A lifting ram stands upright on its foot and needs steadying near its top, 550 mm higher. The vehicle is a driverless reel carrier; we make 25 a year.

From the ram's axis: the barrel is 78 mm in diameter, with a smooth top end. A wall 10 mm thick has its front face 77.5 behind. It has two 9 mm holes, 30 to each side, for M8 screws put in from behind. Lift chains pass from 63 outward on both sides, and the carriage passes 77.5 ahead. Its two chain lugs pass closer: they reach back to 32 ahead, from 55 outward on each side, with their rear corners rounded by 15.

The ram pushes with up to 59 kN. Allow for it standing 1 degree out of true, which makes 1 kN sideways at its head. Fully up, the head is 1110 mm above the foot, so the steadying point takes about 2 kN, in any direction. The barrel is fitted first and the head on its rod later, and the ram must be removable.

Two kilonewtons in any direction ask for a closed ring. The order of fitting allows it, since the ring can drop over the barrel before the rod gets its head.

It is cut by laser from 15 mm S355. The thickness comes from the fixing: the M8 threads go into the rear edge, and 15 mm leaves 3.5 mm of steel on each side of them. They are 18 mm deep, while a 25 mm screw through the 10 mm wall uses 15. Screws rather than a weld let the ram come out.

The bore is 78.5 mm, which steadies the barrel without gripping it. The ring reaches 52 mm ahead and to each side, so 12.75 mm of steel stands round the bore at its narrowest. That keeps it 11 mm inside the chains and 25 mm behind the carriage's bars. The two front corners are rounded by 40 mm, about in line with the barrel. The carriage's chain lugs then pass them with 12.7 mm to spare, where square corners would leave 3 mm.

The part in build123d (millimetres):

```python
"""Ram stay."""

from build123d import *

SIDES = (-1, 1)  # right, left
ADD, CUT = Mode.ADD, Mode.SUBTRACT
BULK_X = -170
BAR_X0 = -15
RAM_X = (BULK_X + BAR_X0) / 2
BARREL_D = 78
STAY_T = 15
STAY_SCREW_Y = 30


def peg(d, length, starts, way, mode=ADD):
    """Cylinders, or holes, that run from each start along a direction."""
    with Locations(*[Plane(p, z_dir=way).location for p in starts]):
        Cylinder(d / 2, length, align=(Align.CENTER, Align.CENTER, Align.MIN), mode=mode)


PITCH = {3: 0.5, 4: 0.7, 5: 0.8, 6: 1, 8: 1.25, 10: 1.5, 12: 1.75, 16: 2}
M8_DEEP = 18


def core(d):
    """The tap drill of a coarse thread."""
    return round(d - PITCH[d] + 0.001, 1)


def tapped(d, depth, starts, way):
    """Blind tapped holes, drilled three pitches deeper than the thread."""
    peg(d, depth, starts, way, CUT)
    peg(core(d), depth + 3 * PITCH[d], starts, way, CUT)


def holes(d, at):
    with Locations(*at):
        Circle(d / 2, mode=CUT)


def outline(*points, mode=ADD):
    """A polygon; a third number rounds that corner."""
    face = Face(Wire.make_polygon([p[:2] for p in points]))
    for x, y, r in (p for p in points if len(p) == 3):
        face = face.fillet_2d(r, [face.vertices().sort_by_distance((x, y, 0))[0]])
    add(face if face.normal_at().Z > 0 else -face, mode=mode)


FORE = (1, 0, 0)

back = BULK_X - RAM_X
with BuildPart() as stay:
    with BuildSketch():
        outline((back, -52), (52, -52, 40), (52, 52, 40), (back, 52))
        holes(BARREL_D + 0.5, [(0, 0)])
    extrude(amount=STAY_T)
    tapped(8, M8_DEEP, [(back, s * STAY_SCREW_Y, STAY_T / 2) for s in SIDES], FORE)

result = stay.part
```
